- One of two identical side plates that hold and guard a quadcopter's flying camera; 10,000 a year.
- Datum: x forward from the craft's centre, z up from the deck's top face. The inner face is 7 mm from the centreline, and both slots below are centred 8 mm from it.
- Deck: 3 mm thick, slot 5.1 x 2.1 mm centred at x = 29.
- Upper plate: underside at z = 23, 1.5 mm thick, front edge at x = 29.5, round-ended slot 4.1 x 2.2 mm centred at x = 25.95. It is screwed down to posts nearby and should hold this part without play.
- Camera: an M2 screw at x = 30.5, z = 12 clamps it and sets its tilt, 0 to 40 degrees. The lens is 10 mm across and reaches 8.6 mm ahead of the screw.
- Propeller tips sweep a 44.5 mm radius about a point 53 mm forward and 53 mm sideways, at z = 12.8 to 14.3.

The two slots already locate this part, so it needs no fixing screws: a 5 mm tab goes down, a 2.5 mm tab goes up, and the upper plate closes the joint. I set the shoulders at z = 23.04, so that the plate is sprung onto them. Both tabs stop 0.2 mm short of the far faces, and their corners are rounded to find the slots.

The material is 2 mm 7075-T6, routed with a 1 mm cutter. Small round reliefs at the tab roots let the shoulders seat flat. Behind the upper tab the relief takes the whole flat, so the upper plate bears on the 0.6 mm flat ahead of that tab. The camera screw has a round 2.2 mm seat in a 1.6 mm slot.

At blade height the nose runs out to about x = 39.7, which leaves 1.5 mm to the propeller tips. That is 0.6 mm ahead of the lens when it is level, but from about 8 degrees of tilt upward the lens rim stands ahead of it, by about 0.6 mm near 29 degrees, and would meet a flat wall first. So below z = 11.3 the nose steps out to x = 40.8, which is 0.5 mm ahead of the rim at its furthest; the blades pass 1.5 mm above the step. Two windows lighten the plate above and below the screw.

CAD program (CadQuery, mm):

```python
"""Cage plate, drawn flat: y here is the brief's z, and z here runs through the thickness."""

import math

import cadquery as cq

M2_CLEAR = 2.2
PLATE_T = 3
POST_L = 23
TOP_T = 1.5
CAGE_T = 2
LOW_TAB, HIGH_TAB, TAB_PLAY, TAB_LEAD, RELIEF_D = (26.5, 31.5), (24.7, 27.2), 0.2, 0.5, 1.1  # the tabs' x ranges, end gap and corner radius, and the reliefs' diameter
CAGE_SQUEEZE = 0.04
CAGE_H = POST_L + CAGE_SQUEEZE
PIVOT_X, PIVOT_H, PIVOT_SLOT_L, PIVOT_SLOT_W = 30.5, 12, 8.5, 1.6
CAGE_NOSE = [(33.6, 0, 0.3), (34.2, 7.3, 0.7), (40.8, 8.5, 1), (40.8, 10.3, 0.7), (39.65, 10.8, 0.7),  # the step guards the tilted lens from below the blades
             (39.8, 17.5, 12), (33.3, 22.5, 1), (32.3, 24.6, 0.8), (30, 24.6, 0.6), (30, CAGE_H, 0)]
CAGE_BACK = [(23.4, CAGE_H, 0.3), (23.4, 21.5, 0.5), (26.8, 19.5, 1.5), (23.6, 13.5, 4), (24.3, 0, 0.3)]
CAGE_WINDOWS = [[(29, 15, 0.9), (37.5, 15, 0.7), (30.3, 21.3, 1.2)],
                [(27.5, 2.2, 0.8), (32, 2.8, 0.8), (32, 9.2, 0.8), (27.5, 9.2, 0.8)]]
SIDES = (-1, 1)


def rounded(corners):
    """A closed outline through corners (x, y, radius)."""
    points = [cq.Vector(x, y) for x, y, _ in corners]
    outline = cq.Workplane("XY")
    for i, (_, _, radius) in enumerate(corners):
        corner = points[i]
        back = (points[i - 1] - corner).normalized()
        ahead = (points[(i + 1) % len(points)] - corner).normalized()
        half = back.getAngle(ahead) / 2
        start = corner + back * (radius / math.tan(half))
        end = corner + ahead * (radius / math.tan(half))
        middle = corner + (back + ahead).normalized() * (radius / math.sin(half) - radius)
        outline = outline.lineTo(start.x, start.y) if i else outline.moveTo(start.x, start.y)
        if radius:
            outline = outline.threePointArc((middle.x, middle.y), (end.x, end.y))
    return outline.close()


RELIEFS = [*[(x + s * RELIEF_D / 2, z) for tab, z in ((LOW_TAB, 0), (HIGH_TAB, CAGE_H)) for x, s in zip(tab, SIDES)], (CAGE_NOSE[-1][0] - RELIEF_D / 2, CAGE_H)]

low, high = TAB_PLAY - PLATE_T, POST_L + TOP_T - TAB_PLAY
low_tab = [(LOW_TAB[0], 0, 0), (LOW_TAB[0], low, TAB_LEAD), (LOW_TAB[1], low, TAB_LEAD), (LOW_TAB[1], 0, 0)]
high_tab = [(HIGH_TAB[1], CAGE_H, 0), (HIGH_TAB[1], high, TAB_LEAD), (HIGH_TAB[0], high, TAB_LEAD), (HIGH_TAB[0], CAGE_H, 0)]

plate = rounded([*low_tab, *CAGE_NOSE, *high_tab, *CAGE_BACK]).extrude(CAGE_T)
for window in CAGE_WINDOWS:
    plate = plate.cut(rounded(window).extrude(CAGE_T))

pivot = cq.Workplane("XY", origin=(PIVOT_X, PIVOT_H, 0))
plate = plate.cut(pivot.slot2D(PIVOT_SLOT_L, PIVOT_SLOT_W).extrude(CAGE_T))
plate = plate.cut(pivot.circle(M2_CLEAR / 2).extrude(CAGE_T))  # the camera screw's seat in the slot
plate = plate.cut(cq.Workplane("XY").pushPoints(RELIEFS).circle(RELIEF_D / 2).extrude(CAGE_T))

result = plate
```
